Lower suspension arm of a radio-controlled buggy. One design should serve all four corners, so it is fitted either way up; 120,000 a year.

Datum: the inner hinge axis, at the wheel's centreline. x runs outward, y toward the nearer bumper.

- Inner hinge: a 3 mm pin through two gearbox lugs, whose faces stand at y -17.1 and 12.1.
- Outer hinge: a parallel 3 mm pin at x 65, tight in a wheel hub 13 mm wide, centred on y 0. The arm turns on it.
- Shock: its ball sits at x 52, y 17.3, on a stud with 6.5 mm of M3 thread. The ball is 5.5 mm from the stud's seat.
- Swing: 22 degrees.
- Landing: the hub lifts with 61 N, and the shock pushes back with 76 N, both square to the arm.
- Stones, grit, damp, 0 to 40 °C.

Since the arm must work either way up, its section is the same above and below its middle plane: 7 mm thick, drafted both ways. It is moulded in PA6-GF30.

The inner barrel fills the space between the lugs, from y -16.8 to 11.8, with about 0.3 mm free at each end. That length matters, because the shock pushes off-centre: 76 N x 17.3 mm = 1.3 N m of twist, or 46 N at each end of the barrel. The outer end forks round the hub with 0.2 mm free on each side. Both pins turn in 3.1 mm holes.

Bending is worst across the window 6 mm inboard of the stud: 61 N x 19 mm - 76 N x 6 mm = 0.7 N m. The modulus there is about 65 mm³, so the stress is about 11 MPa. That leaves room to open the plate with four windows, which save material and keep the walls even. A 6.4 mm boss, tapped M3, takes the stud.

The model, in FreeCAD:

```python
"""Arm."""

import math

import FreeCAD as App
import Part
from FreeCAD import Vector

DRAFT = 1  # degrees, on mouldings
M3 = 3
BOSS = 6.4
PIN_HOLE = 3.1
ARM_L = 65
ARM_T = 7
ARM_BACK, ARM_FRONT, ARM_STUD, HUB_HALF = -16.8, 11.8, 52, 6.5


def rod(d, x, y0, y1):
    """A round bar along y, d across, from y0 up to y1."""
    return Part.makeCylinder(d / 2, y1 - y0, Vector(x, y0, 0), Vector(0, 1, 0))


def drafted(corners, z0, z1):
    """A solid that narrows by DRAFT from z0 to z1; corners are (x, y, radius), counterclockwise at z0."""
    up = Vector(0, 0, z1 - z0)
    inset = abs(z1 - z0) * math.tan(math.radians(DRAFT))
    points = [Vector(x, y, z0) for x, y, r in corners]
    normals = [
        (q - p).cross(Vector(0, 0, 1)).normalize()
        for p, q in zip(points, points[1:] + points[:1])
    ]
    faces, ends, arcs = [], [], []

    # corners: sharp, or a piece of a cone
    for i, p in enumerate(points):
        r = corners[i][2]
        n1, n2 = normals[i - 1], normals[i]
        miter = (n1 + n2) * (1 / (1 + n1.dot(n2)))
        convex = n1.cross(n2).z > 0
        if convex and r == 0:
            head = p + up - miter * inset
            ends.append((p, head, p, head))
            arcs.append(([], []))
            continue
        r0 = r if convex else -r
        r1 = r0 - inset
        c0 = p - miter * r0
        c1 = c0 + up
        ends.append((c0 + n1 * r0, c1 + n1 * r1, c0 + n2 * r0, c1 + n2 * r1))
        side = Part.LineSegment(ends[i][0], ends[i][1]).toShape()
        axis = Vector(0, 0, 1 if convex else -1)
        faces.append(side.revolve(c0, axis, math.degrees(n1.getAngle(n2))))
        middle = (n1 + n2).normalize()
        arcs.append(([], []))
        for rim, c, radius in zip(arcs[i], (c0, c1), (r0, r1)):
            if radius != 0:
                arc = Part.Arc(c + n1 * radius, c + middle * radius, c + n2 * radius)
                rim.append(arc.toShape())

    # flat walls between the corners
    bottom, top = [], []
    for i in range(len(ends)):
        a0, a1 = ends[i - 1][2:]
        b0, b1 = ends[i][:2]
        faces.append(Part.Face(Part.makePolygon([a0, b0, b1, a1, a0])))
        bottom += [Part.LineSegment(a0, b0).toShape(), *arcs[i][0]]
        top += [Part.LineSegment(a1, b1).toShape(), *arcs[i][1]]

    for rim in (bottom, top):
        faces.append(Part.Face(Part.Wire(rim)))
    shell = Part.makeShell(faces)
    shell.sewShape()
    return Part.makeSolid(shell)


ARM_WINDOWS = [[(4, -12.7), (21.5, -10.8), (4, 6.8)], [(6.5, 8.4), (24.5, -9.3), (42, 8.4)], [(28.5, -10), (46.5, -8.3), (46.5, 8)], [(49.5, -8.3), (54.5, -8.3), (54.5, 3), (49.5, 3)]]

fork = HUB_HALF + 0.2
edge, gap = ARM_FRONT - 0.2, fork + 0.2
root = ARM_L - 7.5

# upper half of the plate, widest at the middle plane
arm = drafted(
    [
        (0, ARM_BACK + 0.6, 0),
        (ARM_STUD - 6, -edge, 0),
        (ARM_L, -edge, 0),
        (ARM_L, -gap, 0),
        (root, -gap, 1),
        (root, gap, 1),
        (ARM_L, gap, 0),
        (ARM_L, edge, 0),
        (0, edge, 0),
    ],
    0,
    ARM_T / 2,
)

# windows narrow from the outside toward the middle plane
for corners in ARM_WINDOWS:
    arm = arm.cut(drafted([(x, y, 0.8) for x, y in corners], ARM_T / 2, 0))

arm = arm.fuse(arm.mirror(Vector(0, 0, 0), Vector(0, 0, 1))).removeSplitter()

# pin barrels
for x, y0, y1 in ((0, ARM_BACK, ARM_FRONT), (ARM_L, -ARM_FRONT, -fork), (ARM_L, fork, ARM_FRONT)):
    arm = arm.fuse(rod(ARM_T + 0.4, x, y0, y1)).cut(rod(PIN_HOLE, x, y0, y1))

# stud boss
arm = arm.fuse(rod(BOSS, ARM_STUD, 4.5, ARM_FRONT)).cut(rod(M3, ARM_STUD, 2, ARM_FRONT))

result = arm.removeSplitter()
Part.show(result)
```
